- A pipetting head moves up and down through the underside of a machine's hood. This part closes the underside round it, so that no finger gets between head and hood.
- Datum: the head's vertical axis, at the height of the hood's lower edge where it meets the column; x right, y back, z up.
- Head: 136 x 98 mm, centred. Button heads of M3 screws stand 1.65 mm proud of its front and back, and pass through the opening. Its lower edge travels from z 3 down to z -99.
- Two arms, 6 mm thick, at x ±65, run from the head back to the column. Their undersides come down to z -5.
- Hood: lower edge rises from z 0 at y 76 to z 9 at y -130. Opening 176 mm wide, from y -56 to the column. Pilot holes of 3 mm at (±102, -44) and (±102, 54).
- Column face at y 76.
- Labware passes below, up to z -86.
- The head can press with 700 N; the trim carries only itself.
- Wiped with 70% ethanol; 200 a year.

With 700 N behind the head, the gap round it must stay too small for a finger at every height.

- **Collar:** 142 x 104 mm inside, so 3 mm clear all round the head, and 1.35 mm at its screw heads. It rises to z 9, which is 18 mm above the head's lower edge at its highest, with the block named below. The head therefore never leaves the collar.
- **Arm notches:** two, 9 mm wide, in the collar's rear wall. They leave 1.5 mm on each side of an arm and 3 mm below its lowest position. But they start at z -8, and with the lift's stop alone the head's lower edge rises to z 3: each notch then stands open 9 mm wide and 11 mm high, enough for a fingertip, which the head can shear on its way down. The lift's designer is therefore asked for a 12 mm block under the head's upper stop, where the lift plate strikes it, and for the home sensor 12 mm lower. With both, the head's lower edge ends at z -9 and always covers the notches, and its tips still pass 20 mm above the labware. No machine may run with this trim until it has both. The stop itself can't come down: the lift's rails end 1 mm below it.
- **Upper edge:** the outer wall is cut along the hood's sloping edge and closes against it.
- **Fixing:** four 14 mm bosses take thread-forming screws from below into the hood's pilot holes. The heads' seats lie 7 mm deep.
- **Making:** cast polyurethane, painted, with a 3 mm floor. Collar, bosses and flared outer wall come in one piece, without the cost of an injection mould for 200 a year.

The model, in build123d:

```python
"""Trim. A collar lines its opening higher than the head's lower edge rises, so that no finger gets between them.
At the arm notches, this takes a 12 mm block under the lift's upper stop, which keeps the head's lower edge below them.
The origin lies on the head's axis at the machine's foot, 257 mm below the datum: the datum is at z 257 here."""

import itertools
import math
from collections import namedtuple
from build123d import *

UP, DOWN, FRONT, BACK, RIGHT, LEFT = (0, 0, 1), (0, 0, -1), (0, -1, 0), (0, 1, 0), (1, 0, 0), (-1, 0, 0)
STANDING, HANGING = (Align.CENTER, Align.CENTER, Align.MIN), (Align.CENTER, Align.CENTER, Align.MAX)


def pair(half, about=0):
    return [about - half, about + half]


def row(pitch, count, about=0):
    return [about + pitch * (k - (count - 1) / 2) for k in range(count)]


def about_each(half, middles):
    return [v for middle in middles for v in pair(half, middle)]


def grid(*axes):
    return list(itertools.product(*axes))


def facing(at, way):
    """A place whose z axis points that way."""
    return Plane(at, x_dir=BACK if way[0] else RIGHT, z_dir=way).location


FOOT_H = 4
PLINTH_T = 15
FLOOR = FOOT_H + PLINTH_T
BODY_W, BODY_BACK = 252, 160
FACE_Y = 76
COLUMN_T = 8
COLUMN_BACK = FACE_Y + COLUMN_T
SLOT_X = 65
SHEET = 1.5
PLATE = 12
COVER_PLAY = 0.3
RIB_D, BRIDGE_D, RIB_X = 66, 72, BODY_W / 2 - SHEET - COVER_PLAY - PLATE / 2  # ribs, bridge and tie
RIB_Y = COLUMN_BACK + RIB_D / 2  # the ribs end short of the rear cover's bends, so that its flanges can spring
SPAN = 2 * RIB_X - PLATE
DOWEL_D = 5  # dowels square the head to the deck
Guide = namedtuple("Guide", "width height length pitch holes screw car_w car_l top gap across along thread")
LIFT_GUIDE = Guide(15, 10, 222, 40, 6, 3, 32, 42, 16, 4, 25, 20, 4)
CROSS_GUIDE = Guide(12, 8, 95, 25, 4, 3, 27, 45, 13, 3, 20, 20, 3.5)
DECK_GUIDE = Guide(24, 8.5, 694, 40, 17, 4, 40, 46, 14, 3.4, 28, 15, 3.6)
RAIL_SINK = 4.5
Motor = namedtuple("Motor", "size length pilot pilot_h holes shaft reach")
LIFT_MOTOR, PUMP_MOTOR = Motor(56.4, 110, 38.1, 1.6, 47.14, 10, 315), Motor(56.4, 90, 38.1, 1.6, 47.14, 10, 65)
DECK_MOTOR, CROSS_MOTOR = Motor(42.3, 40, 22, 2, 31, 5, 24), Motor(42.3, 34, 22, 2, 31, 8, 40)
MOTOR_EAR = 5
Nut = namedtuple("Nut", "bore body length flange thick holes screw")
NUT_10, NUT_8, BALL_NUT = Nut(10, 14, 20, 30, 5, 15.6, 4), Nut(8, 10.2, 15, 22, 3.5, 11.3, 3), Nut(10, 18, 28, 36, 5, 19.8, 4)
DECK_AT = Vector(0, 0, 84)
DECK_TRAVEL = 280
DECK_CARS = pair(44)
CHANNEL_DEPTH = 9
BUMPER_D, BUMPER_H, BUMPER_Y = 8, 6, 16
BUMPER_X = DECK_CARS[1] + DECK_TRAVEL + (DECK_GUIDE.car_l + BUMPER_D) / 2
DECK_RAIL_Z = DECK_AT.Z + CHANNEL_DEPTH
MODULE = 1
TEETH = 18
PINION_Y = 25
RACK_W = 12
RACK_H = 8
RACK_AT = Vector(0, PINION_Y + MODULE * TEETH / 2, DECK_RAIL_Z - RACK_H)
CHANNEL_BACK = RACK_AT.Y - MODULE + RACK_W
CAR_SEAT_DEPTH = 1
SADDLE_TOP = DECK_RAIL_Z - DECK_GUIDE.top + CAR_SEAT_DEPTH
SADDLE_AT = Vector(0, -6, SADDLE_TOP - PLATE)
RISER_X = 80
RISER_L = 96
RISER_TOP = SADDLE_AT.Z - CROSS_GUIDE.top
CROSS_T = 8
CROSS_AT = Vector(0, -(RISER_L + CROSS_T) / 2, FLOOR + 1)
CROSS_MOTOR_AT = Vector(-46, CROSS_AT.Y - CROSS_T / 2, 42)
LUG_AT = Vector(CROSS_MOTOR_AT.X, -28, 29)
CROSS_NUT_AT = Vector(LUG_AT.X, LUG_AT.Y - PLATE / 2, CROSS_MOTOR_AT.Z)
DRIP_T = 2
DRIP_FALL = 1
LIFT_DOWN = 62
LIFT_UP = 40
LIFT_RAIL_X, LIFT_RAIL_Z, LIFT_H = 40, 354, 122
LIFT_AT = Vector(0, COLUMN_BACK + LIFT_GUIDE.top + PLATE / 2, 304)
LIFT_CARS = pair(38.5, LIFT_AT.Z + LIFT_H / 2)
BRIDGE_AT = Vector(0, COLUMN_BACK + BRIDGE_D / 2, LIFT_AT.Z - LIFT_DOWN - PLATE)
TIE_D = 34
DUCTS = {"hood": -88, "low volts": -56, "mains": 56}
TIE_AT = Vector(0, COLUMN_BACK + TIE_D / 2, LIFT_AT.Z + LIFT_H + LIFT_UP)
NUT_BLOCK_D = 32
NUT_BLOCK_H = 30
NUT_BLOCK_AT = Vector(0, LIFT_AT.Y + (PLATE + NUT_BLOCK_D) / 2, LIFT_CARS[0] - NUT_BLOCK_H / 2)
CELL_H = 20
CELL_AT = NUT_BLOCK_AT + (0, 0, NUT_BLOCK_H)
LIFT_NUT_AT = CELL_AT + (0, 0, CELL_H)
LIFT_MOTOR_AT = Vector(0, NUT_BLOCK_AT.Y, BRIDGE_AT.Z)
HEAD_W = 124
HEAD_D = 90
BLOCK_H = 35
CHEEK_T = 6
HEAD_SHEET = 4
BLOCK_AT = Vector(0, 0, 220)
DRAW, BLOW_OUT, EJECT = 18, 2, 6
SEAL_AT = BLOCK_AT + (0, 0, BLOCK_H)
DRIVE_T = 8
YOKE_T = 18
DRIVE_AT = SEAL_AT + (0, 0, PLATE + BLOW_OUT + EJECT)
YOKE_AT = DRIVE_AT + (0, 0, DRIVE_T)
POST_H = 14
POST_AT = YOKE_AT + (0, 0, YOKE_T)
PUMP_NUT_AT = POST_AT + (0, 0, POST_H)
TOP_AT = PUMP_NUT_AT + (0, 0, BALL_NUT.length + DRAW)
PUMP_MOTOR_AT = TOP_AT + (0, 0, PLATE)
RODS = pair(45)
BUSH_FLANGE = (25, 40, 6)
BUSH_HOLES = 29
WALL = 3
CORNER_R = 20
LEAN = 14.5
HOOD_FACE = Plane((0, -111, 322), x_dir=RIGHT, z_dir=(0, -math.cos(math.radians(LEAN)), math.sin(math.radians(LEAN))))
NAPE = (BODY_BACK, 562)
HOOD_HEM = [(-130, 266), (FACE_Y, 257)]
SILL_X = 102
TRIM_Z, TRIM_H, TRIM_LOW, TRIM_HIGH, HEAD_GAP = 246, 20, (226, -70), (233, -81), 3
BOSS_D = 12
LIGHT_Y = 29
BOARD_T, STANDOFF_H = 1.6, 8
CONTROLLER_HOLES = grid(row(75, 3), pair(35))
CONTROLLER = Plane((-70, COLUMN_BACK + STANDOFF_H, 142), x_dir=UP, z_dir=BACK)
LIGHT_BOARD_HOLES = grid(pair(62), [0])
LIGHT_BOARD = HOOD_FACE.shift_origin(HOOD_FACE.from_local_coords((0, LIGHT_Y, 0))).offset(5)
SUPPLY_EAR = (10, 3)
SUPPLY_AT = Plane((SPAN / 2, RIB_Y, 365), x_dir=DOWN, z_dir=LEFT)  # on the right rib, high above all liquid
INLET_AT = Vector(70, BODY_BACK, 100)
INLET_FLANGE = (50, 58, 3)
EARTH_Y, EARTH_ZS, TAG_T = 120, row(16, 4, 170), 0.8  # a screw each for the leads of inlet, supply, rear cover and column plate
COLUMN_EARTH_AT = Vector(100, COLUMN_BACK, 60)
CLIP_FOOT = 1.5
CLIP_REACH = 9
CLEARANCE = {2.9: 3.4, 3: 3.4, 3.5: 4, 4: 4.5, 5: 5.5, 6: 6.6}
COUNTERBORE = {2.9: 6.5, 3: 6.5, 3.5: 8, 4: 8, 5: 10, 6: 11}
CAP, BUTTON, SUNK, TAPPING, DOWEL = "ISO4762", "ISO7380", "ISO10642", "TAPPING", "ISO2338"
HEADS = {CAP: {3: (5.5, 3), 4: (7, 4), 5: (8.5, 5), 6: (10, 6)}, BUTTON: {3: (5.7, 1.65)},
         SUNK: {3: (6.72, 1.86), 4: (8.96, 2.48), 5: (11.2, 3.1)}, TAPPING: {2.9: (5.5, 2.4), 3.5: (6.6, 2.9)}}
Screws = namedtuple("Screws", "kind d length places")


def screws(kind, d, length, way, xs, ys, zs):
    """A pattern of screws whose heads look that way; with no way, outward to each side."""
    return Screws(kind, d, length, [facing(p, way or (RIGHT if p[0] > 0 else LEFT)) for p in grid(xs, ys, zs)])


def on_plane(kind, d, length, plane, spots):
    return Screws(kind, d, length, [plane.location * Pos(spot) for spot in spots])


def rail_holes(guide, about=0):
    return row(guide.pitch, guide.holes, about)


RIB_SIDES, CHEEK_SIDES = pair(RIB_X + PLATE / 2), pair(HEAD_W / 2 + CHEEK_T)
SCREWS = {
    "Rib screw": screws(CAP, 6, 20, DOWN, pair(RIB_X), pair(21, RIB_Y + 2), [FOOT_H + 7]),
    "Column screw": screws(SUNK, 5, 20, FRONT, pair(RIB_X), [FACE_Y], [48, 68, 290, 370, 450]),
    "Bridge screw": screws(SUNK, 5, 25, None, RIB_SIDES, row(24, 3, RIB_Y), [BRIDGE_AT.Z + PLATE / 2]),
    "Tie screw": screws(SUNK, 5, 25, None, RIB_SIDES, pair(10, TIE_AT.Y), [TIE_AT.Z + PLATE / 2]),
    "Lift rail screw": screws(CAP, 3, 12, BACK, pair(LIFT_RAIL_X), [COLUMN_BACK + LIFT_GUIDE.height - RAIL_SINK], rail_holes(LIFT_GUIDE, LIFT_RAIL_Z)),
    "Lift plate screw": screws(CAP, 3, 12, BACK, about_each(LIFT_GUIDE.across / 2, pair(LIFT_RAIL_X)), [LIFT_AT.Y + 2.5], about_each(LIFT_GUIDE.along / 2, LIFT_CARS)),
    "Nut block screw": screws(CAP, 6, 40, BACK, pair(18), [NUT_BLOCK_AT.Y + NUT_BLOCK_D / 2 - 3], pair(7.5, LIFT_CARS[0])),
    "Load cell screw": screws(CAP, 4, 35, DOWN, pair(NUT_10.holes / 2), pair(NUT_10.holes / 2, CELL_AT.Y), [NUT_BLOCK_AT.Z]),
    "Lift nut screw": screws(CAP, 4, 12, UP, pair(NUT_10.holes / 2), pair(NUT_10.holes / 2, LIFT_NUT_AT.Y), [LIFT_NUT_AT.Z + NUT_10.thick]),
    "Lift motor screw": screws(CAP, 4, 14, DOWN, pair(LIFT_MOTOR.holes / 2), pair(LIFT_MOTOR.holes / 2, LIFT_MOTOR_AT.Y), [LIFT_MOTOR_AT.Z - MOTOR_EAR]),
    "Arm screw": screws(CAP, 6, 20, None, CHEEK_SIDES, [LIFT_AT.Y], row(12, 4, sum(LIFT_CARS) / 2)),
    "Cheek screw": screws(SUNK, 5, 16, None, CHEEK_SIDES, pair(38), [SEAL_AT.Z + PLATE / 2, TOP_AT.Z + PLATE / 2]),
    "Block screw": screws(SUNK, 4, 20, UP, row(36, 3), pair(40), [SEAL_AT.Z + PLATE]),
    "Yoke screw": screws(SUNK, 4, 25, UP, row(36, 3), pair(39), [POST_AT.Z]),
    "Pump nut screw": screws(CAP, 4, 25, UP, pair(BALL_NUT.holes / 2), pair(BALL_NUT.holes / 2), [PUMP_NUT_AT.Z + BALL_NUT.thick]),
    "Pump motor screw": screws(CAP, 4, 14, UP, pair(PUMP_MOTOR.holes / 2), pair(PUMP_MOTOR.holes / 2), [PUMP_MOTOR_AT.Z + MOTOR_EAR]),
    "Bush screw": screws(CAP, 4, 14, UP, RODS, pair(BUSH_HOLES / 2), [PUMP_MOTOR_AT.Z + BUSH_FLANGE[2]]),
    "Head front screw": screws(BUTTON, 3, 10, FRONT, pair(18), [-HEAD_D / 2 - HEAD_SHEET], [SEAL_AT.Z + PLATE / 2, TOP_AT.Z + PLATE / 2]),
    "Head back screw": screws(BUTTON, 3, 10, BACK, pair(18), [HEAD_D / 2 + HEAD_SHEET], [SEAL_AT.Z + PLATE / 2, TOP_AT.Z + PLATE / 2]),
    "Riser screw": screws(CAP, 5, 20, DOWN, pair(RISER_X), pair(24), [FOOT_H + 6]),
    "Cross plate screw": screws(CAP, 5, 16, FRONT, pair(RISER_X), [CROSS_MOTOR_AT.Y], pair(9, 37)),
    "Cross rail screw": screws(CAP, 3, 8, UP, pair(RISER_X), rail_holes(CROSS_GUIDE), [RISER_TOP + CROSS_GUIDE.height - RAIL_SINK]),
    "Cross motor screw": screws(CAP, 3, 12, BACK, pair(CROSS_MOTOR.holes / 2, CROSS_MOTOR_AT.X), [-RISER_L / 2], pair(CROSS_MOTOR.holes / 2, CROSS_MOTOR_AT.Z)),
    "Cross nut screw": screws(CAP, 3, 10, FRONT, pair(NUT_8.holes / 2, CROSS_NUT_AT.X), [CROSS_NUT_AT.Y - NUT_8.thick], pair(NUT_8.holes / 2, CROSS_NUT_AT.Z)),
    "Lug screw": screws(CAP, 4, 16, UP, pair(9, LUG_AT.X), [LUG_AT.Y], [SADDLE_TOP - 4.5]),
    "Saddle screw": screws(CAP, 3, 10, UP, about_each(CROSS_GUIDE.across / 2, pair(RISER_X)), pair(CROSS_GUIDE.along / 2), [SADDLE_TOP - 5]),
    "Deck motor screw": screws(CAP, 3, 12, UP, pair(DECK_MOTOR.holes / 2), pair(DECK_MOTOR.holes / 2, PINION_Y), [SADDLE_TOP - 3.5]),
    "Deck carriage screw": screws(CAP, 3, 10, DOWN, about_each(DECK_GUIDE.along / 2, DECK_CARS), pair(DECK_GUIDE.across / 2), [SADDLE_AT.Z + 4]),
    "Deck rail screw": screws(CAP, 4, 8, DOWN, rail_holes(DECK_GUIDE), [0], [DECK_RAIL_Z - DECK_GUIDE.height + RAIL_SINK]),
    "Rack screw": screws(CAP, 3, 8, DOWN, row(138, 5), [CHANNEL_BACK - 5], [RACK_AT.Z + 4]),
    "Bumper screw": screws(BUTTON, 3, 12, DOWN, pair(BUMPER_X), [BUMPER_Y], [DECK_RAIL_Z - BUMPER_H]),
    "Drip plate screw": screws(SUNK, 3, 10, UP, pair(86), pair(40), [SADDLE_TOP + DRIP_T + DRIP_FALL]),
    "Base cover screw": screws(CAP, 4, 16, DOWN, pair(112), [-78, 56], [FOOT_H + 6]),
    "Hood screw": screws(CAP, 4, 16, BACK, pair(SILL_X), [COLUMN_BACK], [270, 517]),
    "Trim screw": screws(TAPPING, 3.5, 19, DOWN, pair(SILL_X), [-44, 54], [TRIM_Z + 7]),
    "Rear cover screw": screws(BUTTON, 3, 8, None, pair(BODY_W / 2), [90], [29, 273]),
    "Cap screw": screws(BUTTON, 3, 8, None, pair(BODY_W / 2), [90], [517]),
    "Cradle screw": on_plane(TAPPING, 3.5, 13, Plane(HOOD_FACE.offset(-WALL).origin, RIGHT, -HOOD_FACE.z_dir), grid(pair(78), [-22, -52])),
    "Light board screw": on_plane(TAPPING, 2.9, 9.5, Plane(LIGHT_BOARD.origin, RIGHT, -LIGHT_BOARD.z_dir), LIGHT_BOARD_HOLES),
    "Controller screw": on_plane(CAP, 3, 6, CONTROLLER.offset(BOARD_T), CONTROLLER_HOLES),
    "Supply screw": on_plane(CAP, 3, 10, SUPPLY_AT.offset(SUPPLY_EAR[1]), grid(pair(92), pair(20))),
    "Inlet screw": screws(SUNK, 3, 10, BACK, pair(20, INLET_AT.X), [BODY_BACK + INLET_FLANGE[2]], [INLET_AT.Z]),
    "Earth screw": screws(CAP, 4, 10, LEFT, [SPAN / 2 - TAG_T], [EARTH_Y], EARTH_ZS),
    "Column earth screw": screws(CAP, 4, 8, BACK, [COLUMN_EARTH_AT.X], [COLUMN_BACK + TAG_T], [COLUMN_EARTH_AT.Z]),
    "Head clip screw": screws(BUTTON, 3, 6, LEFT, [CHEEK_SIDES[0] - CLIP_FOOT], [24], [385]),
    "Column clip screw": screws(BUTTON, 3, 6, FRONT, [CLIP_REACH + DUCTS["hood"]], [FACE_Y - CLIP_FOOT], [430]),
    # Dowels stand on their inner ends; the left lift rail and its carriages lie against theirs
    "Rib dowel": screws(DOWEL, DOWEL_D, 20, DOWN, pair(RIB_X), [RIB_Y + 2], [FLOOR + 8]),
    "Riser dowel": screws(DOWEL, DOWEL_D, 20, DOWN, pair(RISER_X), [0], [FLOOR + 8]),
    "Rail dowel": screws(DOWEL, DOWEL_D, 10, BACK, [(LIFT_GUIDE.width + DOWEL_D) / 2 - LIFT_RAIL_X], [FACE_Y], pair(80, LIFT_RAIL_Z)),
    "Carriage dowel": screws(DOWEL, DOWEL_D, 14, FRONT, [(LIFT_GUIDE.car_w + DOWEL_D) / 2 - LIFT_RAIL_X], [LIFT_AT.Y + 4], LIFT_CARS),
    "Arm dowel": screws(DOWEL, DOWEL_D, 20, None, pair(HEAD_W / 2 - 9), [LIFT_AT.Y], LIFT_CARS),
}


def seats(at, name):
    """The places of a pattern of screws, seen from a piece that stands at `at`."""
    origin = at.location if isinstance(at, Plane) else Pos(at)
    return Locations(*(origin.inverse() * place for place in SCREWS[name].places))


def sink(d, depth):
    Cylinder(d / 2, depth, align=HANGING, mode=Mode.SUBTRACT)


def clear(at, *names):
    """Clearance holes, with the counterbore or countersink that the heads need."""
    for name in names:
        kind, d, length, _ = SCREWS[name]
        with seats(at, name):
            sink(CLEARANCE[d], length)
            if kind == SUNK:
                head, high = HEADS[SUNK][d]
                Cone(d / 2, head / 2, high, align=HANGING, mode=Mode.SUBTRACT)
            else:
                Cylinder(COUNTERBORE[d] / 2, 8, align=STANDING, mode=Mode.SUBTRACT)


def pocket(size, z, depth, spots=((0, 0),)):
    """Rounded pockets from that height down, or up if the depth is negative."""
    with BuildSketch(Plane.XY.offset(z), mode=Mode.PRIVATE) as outline:
        with Locations(*spots):
            RectangleRounded(*size)
    extrude(outline.sketch, amount=-depth, mode=Mode.SUBTRACT)


ORIGIN = Vector(0, 0, 0)


def over_hem(rise=0):
    """All that lies over the hood's lower edge, in front of the column."""
    (front, high), (back, low) = HOOD_HEM
    with BuildPart() as zone:
        with BuildSketch(Plane.YZ):
            Polygon((front, high + rise), (back, low + rise), (back, NAPE[1]), (front, NAPE[1]), align=None)
        extrude(amount=BODY_W, both=True)
    return zone.part


def trim_form(inset):
    with BuildPart() as form:
        for z, (width, front) in ((TRIM_Z, TRIM_LOW), (TRIM_Z + TRIM_H, TRIM_HIGH)):
            with BuildSketch(Plane.XY.offset(z + inset)):
                with Locations((0, front + inset)):
                    RectangleRounded(width - 2 * inset, BODY_BACK - front, CORNER_R - inset, align=(Align.CENTER, Align.MIN))
        loft(ruled=True)
        split(bisect_by=Plane.XZ.offset(-FACE_Y))
    return form.part


width, depth = HEAD_W + 2 * (CHEEK_T + HEAD_GAP), HEAD_D + 2 * (HEAD_SHEET + HEAD_GAP)
with BuildPart() as trim:
    add(trim_form(0))
    add(trim_form(WALL), mode=Mode.SUBTRACT)
    with Locations(*((p.position.X, p.position.Y, TRIM_Z) for p in SCREWS["Trim screw"].places)):
        Cylinder(BOSS_D / 2 + 1, TRIM_H, align=STANDING)
    add(over_hem(), mode=Mode.SUBTRACT)
    with BuildSketch(Plane.XY.offset(TRIM_Z)):
        RectangleRounded(width + 2 * WALL, depth + 2 * WALL, HEAD_GAP + WALL)
    extrude(amount=TRIM_H)
    pocket((width, depth, HEAD_GAP), TRIM_Z, -TRIM_H)
    pocket((CHEEK_T + 3, 4 * WALL, 1), TRIM_Z + WALL, -TRIM_H, grid(pair(SLOT_X), [depth / 2]))
    clear(ORIGIN, "Trim screw")

result = trim.part
```
